A floating valve ball, 34 mm in diameter, needs a sealing ring on each side. The same ring serves front and rear, four to a coupling, so 20,000 a year.

Take the ring's flat back as datum. The ball's centre is 16 mm in front of it. The ring sits in a steel pocket of 29 mm diameter with 4 mm of straight wall, and must seal against that wall as well as the ball. The front one rests on a shoulder with a 21 mm bore. The rear one slides, pushed by a spring with 88 N through a 20 x 28 mm shim.

At 16 bar the ball presses the front ring with 1,145 N along the pipe. The ball turns under that load, and its drag should stay below 3 N m. The flow needs a clear 20 mm. Water-glycol, 5 to 65 °C.

Low drag under 1,145 N points to PTFE, at a friction of about 0.08 on polished steel. It is turned from tube, which wastes less than rod.

The ball meets a cone, not a matching sphere. The cone is tangent to the ball 40° off the pipe's axis, on a circle of 21.9 mm. A line seals at low pressure with only the spring behind it, and widens into a band as the load grows. A cone is also easy to turn.

The ring is 5 mm long, with a 20 mm bore and a 28.9 mm outside, so the rear one slides freely at room temperature. PTFE alone wouldn't seal in the pocket with that clearance, so a groove takes a 26 x 1.5 O-ring. It is 26.6 mm across at the bottom and 2 mm wide, which squeezes the cord by 0.3 mm, or 20%. The groove is at mid-length, inside the 4 mm of straight wall.

From 20 to 65 °C the PTFE grows by about 0.16 mm across and the steel pocket by 0.02 mm. That uses up the 0.1 mm of play and pinches the ring by 0.04 mm. The pinch adds only some 4 N of friction, so the spring's 88 N still pushes the rear ring onto the ball.

CAD program (OpenSCAD, mm):

```openscad
// Seat. Its cone meets the ball on a line, which widens as the pressure rises.

$fn = 96;
eps = 0.01;

PLAY = 0.1;  // off the ring's outside diameter, so that it slides in its pocket
BORE = 20;
BALL_D = 34;
BALL_X = 28;
SEAT_X = 12;
SEAT_D = 29;
SEAT_L = 5;
SEAT_RING_X = 2.5;
SEAT_GROOVE_D = 26.6;
GROOVE_W = 2;
SEAT_ANGLE = 40;  // from the pipe's axis to the line on which the ball seals

// diameter of the sealing cone at x
function seat_cone_d(x) =
    (BALL_D - 2 * (BALL_X - SEAT_X - x) * cos(SEAT_ANGLE)) / sin(SEAT_ANGLE);

module ring(x0, x1, inner, outer) {
    translate([x0, 0, 0])
        rotate([0, 90, 0])
            difference() {
                cylinder(h = x1 - x0, d = outer);
                translate([0, 0, -eps])
                    cylinder(h = x1 - x0 + 2 * eps, d = inner);
            }
}

module cone() {
    cone_x0 = 2;  // inside the bore
    cone_x1 = SEAT_L + eps;
    translate([cone_x0, 0, 0])
        rotate([0, 90, 0])
            cylinder(h = cone_x1 - cone_x0, d1 = seat_cone_d(cone_x0), d2 = seat_cone_d(cone_x1));
}

module seat() {
    difference() {
        ring(0, SEAT_L, BORE, SEAT_D - PLAY);
        ring(SEAT_RING_X - GROOVE_W / 2, SEAT_RING_X + GROOVE_W / 2, SEAT_GROOVE_D, SEAT_D);
        cone();
    }
}

seat();
```
